An electric screwdriver hangs upright from a moving arm, gripped by a clamp at the arm; a second grip, this piece, must keep its 24 mm round steel nose from tilting. The datum is the driver's axis at the arm's flat underside, with y toward the rear. M4 screws come down through the arm at x ±12, y 21. An earthing ring round the nose begins 32 mm below the arm and must stay free. The driver pushes up with 125 N and reacts 1.6 N m, shared with the upper clamp. It has to come out for repair with a hand key. We build 300 robots a year with one each.

The further apart the two grips are, the better they resist tilting, so this one sits as low as the ring allows: its underside is 31 mm below the arm, 1 mm clear. A solid sleeve of that length would add weight to a moving arm, so the piece is an L, milled from 6061-T6. An upright 8 mm thick takes the M4 screws, and a foot 10 mm thick surrounds the nose.

The foot is bored to 24 mm and sawn open on one side with a 1.6 mm slit, which an M3 screw closes. It should hold even if the upper clamp does nothing. Torque gives 1.6/0.012 = 133 N at the nose's surface, and with the thrust 183 N in all. At a friction of 0.15 that takes 1,220 N of pressure, 610 N from each jaw, which an M3 screw can supply. Its head is sunk, and easing it frees the nose in this grip. The driver lifts out once the upper clamp is eased too and the earthing ring, which is wider than the bore, has been taken off below.

CAD program (build123d, mm):

```python
"""Nose holder; z runs up from its underside, which lies 31 below the arm."""

from build123d import *

UP = (0, 0, 1)
DOWN = (0, 0, -1)
FRONT = (0, -1, 0)
BACK = (0, 1, 0)
RIGHT = (1, 0, 0)
CUT = Mode.SUBTRACT


def both(half, middle=0):
    return (middle - half, middle + half)


PITCH = {2.5: 0.45, 3: 0.5, 4: 0.7, 5: 0.8, 6: 1, 8: 1.25}
TAP_DRILL = {2.5: 2.05, 3: 2.5, 4: 3.3, 5: 4.2, 6: 5, 8: 6.8}
CLEARANCE = {2.5: 2.9, 3: 3.4, 4: 4.5, 5: 5.5, 6: 6.6, 8: 9}
COUNTERBORE = {2.5: 5.1, 3: 6.1, 4: 7.6, 5: 9.5}
NOSE_D = 24
HOLDER_H = 31
HOLDER_FOOT = 10
HOLDER_BOLTS = ((-12, 21), (12, 21))
SLIT = 1.6
HOLDER_PINCH = -16


def seats(out, points):
    """A place at each point, its z pointing out of the face."""
    return [Location(Plane(p, z_dir=out)) for p in points]


def block(xs, ys, zs, mode=Mode.ADD):
    with Locations(tuple(sum(span) / 2 for span in (xs, ys, zs))):
        Box(*(abs(span[1] - span[0]) for span in (xs, ys, zs)), mode=mode)


def holes(out, points, d, depth):
    with Locations(*seats(out, points)):
        Cylinder(d / 2, depth, align=(Align.CENTER, Align.CENTER, Align.MAX), mode=CUT)


def cones(out, points, depth, wide, narrow, height):
    with Locations(*[seat * Pos(0, 0, -depth) for seat in seats(out, points)]):
        Cone(narrow / 2, wide / 2, height, align=(Align.CENTER, Align.CENTER, Align.MAX), mode=CUT)


def blind_tapped(out, points, m, depth):
    """A thread at its major diameter, with the tap drill and its point below."""
    holes(out, points, m, depth)
    holes(out, points, TAP_DRILL[m], depth + 2 * PITCH[m])
    cones(out, points, depth + 2 * PITCH[m], TAP_DRILL[m], 0, 0.3 * TAP_DRILL[m])


def counterbored(out, points, m, depth, sink):
    holes(out, points, CLEARANCE[m], depth)
    holes(out, points, COUNTERBORE[m], sink)


def outline(*corners):
    """A sketch through corners (u, v) or (u, v, radius)."""
    with BuildSketch() as sketch:
        Polygon(*[c[:2] for c in corners], align=None)
        for u, v, radius in (c for c in corners if len(c) == 3):
            fillet(sketch.vertices().sort_by_distance((u, v, 0))[0], radius)
    return sketch.sketch


def prism(axis, sketch, span, mode=Mode.ADD, at=Location()):
    """Extrudes a sketch along X (drawn in y, z), Y (drawn in x, z) or Z."""
    plane, way = {"X": (Plane.YZ, RIGHT), "Y": (Plane.XZ, BACK), "Z": (Plane.XY, UP)}[axis]
    start = at * Pos(Vector(way) * min(span))
    extrude(start * Location(plane) * sketch, abs(span[1] - span[0]), dir=(start * Pos(way)).position - start.position, mode=mode)


with BuildPart() as part:
    prism("X", outline((-16, 0), (25, 0), (25, HOLDER_H), (17, HOLDER_H), (17, HOLDER_FOOT), (-16, HOLDER_FOOT)), both(20))
    holes(DOWN, [(0, 0, 0)], NOSE_D, HOLDER_FOOT)
    blind_tapped(UP, [(*p, HOLDER_H) for p in HOLDER_BOLTS], 4, 10)
    blind_tapped(FRONT, [(HOLDER_PINCH, 0, HOLDER_FOOT / 2)], 3, 9)
    counterbored(FRONT, [(HOLDER_PINCH, -16, HOLDER_FOOT / 2)], 3, 16, 3.5)
    block((-20, 0), both(SLIT / 2), (0, HOLDER_FOOT), CUT)

result = part.part
```
